This is the fixed core of a breakaway torch holder: the holder sits on it, tips up to 8° in a knock, and springs back.

The datum is the underside of the arm's clamp boss, on the stem's axis.

- Above: the boss, bore 12 mm, 18 mm high, slit to clamp. A 4 mm cross pin at +10 mm fixes the angle.
- Three 8 mm steel balls, centres at −27 mm on a 16 mm radius, 120° apart, one of them square to the cross pin. They locate the holder and mustn't move.
- The holder's hardened seat lies above the balls, from −15 to −25 mm, with an 18.5 mm opening.
- Below, the holder's bore is 32 mm, with pockets out to 22.8 mm radius at the balls. The pocket floors, at −38 mm, end the tipping.
- A spring, 18 mm inside, pushes up at −34 mm with 1,180 N. A switch plunger touches the middle at −36 mm.
- Worst load: 150 N sideways, 375 mm below the datum.

1,000 a year, near the arc.

The push gives 150 N × 375 mm = 56 N m at the boss. On a 12 mm shank that is 330 MPa, and much the same at the pin hole, where roughly half the moment is left. So the stem is 42CrMo4, hardened and tempered to 42 HRC, with its shank ground to fit the boss.

Below the boss the neck grows to 14 mm. At 8° it leans about 1.8 mm within the seat's opening, and has 2.25 mm.

A 27 mm hub with three rounded lobes carries the balls. It is 7.5 mm thick. Each ball is pressed into a reamed hole 4.5 mm deep, with its centre 0.5 mm below the surface, so the hole grips it at its full width.

The lobes' undersides lie 4 mm above the pocket floors at rest, and land on them at 8°. A short 17 mm spigot centres the spring, and its end works the switch. The blank is turned, then the lobes are milled.

The part in CadQuery (millimetres):

```python
"""Holder stem. The brief's datum is at z = 5 here, so heights in this program are 5 mm more than in the brief."""

import math
import cadquery as cq


def polar(r, angle, at=(0, 0)):
    return (at[0] + r * math.cos(math.radians(angle)), at[1] + r * math.sin(math.radians(angle)))


BALL_D, BALL_R, BALL_Z, BALL_ANGLES = 8, 16, -22, (60, 180, 300)
SPIDER_Z = (-29, -21.5)
SPIDER_HUB = 27
LOBE_R = 5.3
STEM_END = SPIDER_Z[0] - 2
STEM_NECK = 14
STEM_D = 12

STEM_PIN = (4, 15)  # diameter and height of the cross pin that keys the stem
STEM_STEPS = [(STEM_D - 0.02, 25, 5), (STEM_NECK, 5, SPIDER_Z[1]), (SPIDER_HUB, *SPIDER_Z[::-1]), (17, SPIDER_Z[0], STEM_END)]  # shank, neck, hub and the spring's spigot: diameter, top, bottom
BALLS = [polar(BALL_R, angle) for angle in BALL_ANGLES]

shank, neck, spider, spigot = [
    cq.Workplane("XY", origin=(0, 0, bottom)).circle(d / 2).extrude(top - bottom)
    for d, top, bottom in STEM_STEPS
]
shank = shank.faces(">Z").edges().chamfer(0.5)
neck = neck.faces(">Z").edges().chamfer(0.3 * (STEM_NECK - STEM_STEPS[0][0]) / 2)
spigot = spigot.faces("<Z").edges().chamfer(0.5)

for angle in BALL_ANGLES:
    lobe = (
        cq.Workplane("XY", origin=(0, 0, SPIDER_Z[0]))
        .pushPoints([polar(BALL_R / 2, angle)])
        .slot2D(BALL_R + 2 * LOBE_R, 2 * LOBE_R, angle)
        .extrude(SPIDER_Z[1] - SPIDER_Z[0])
    )
    spider = spider.union(lobe)
spider = (
    spider.edges("|Z")
    .filter(lambda e: abs(math.hypot(e.Center().x, e.Center().y) - SPIDER_HUB / 2) < 0.01 and abs(e.Center().y) > 1)
    .fillet(4.5)
)

ball_seats = (
    cq.Workplane("XY", origin=(0, 0, BALL_Z - BALL_D / 2))
    .pushPoints(BALLS)
    .circle((BALL_D - 0.02) / 2)
    .extrude(SPIDER_Z[1] - (BALL_Z - BALL_D / 2))
)
pin_hole = (
    cq.Workplane("XZ", origin=(0, 0, STEM_PIN[1]))
    .circle(STEM_PIN[0] / 2)
    .extrude(STEM_D, both=True)
)

result = spider.union(neck).union(shank).union(spigot).cut(ball_seats).cut(pin_hole)
```
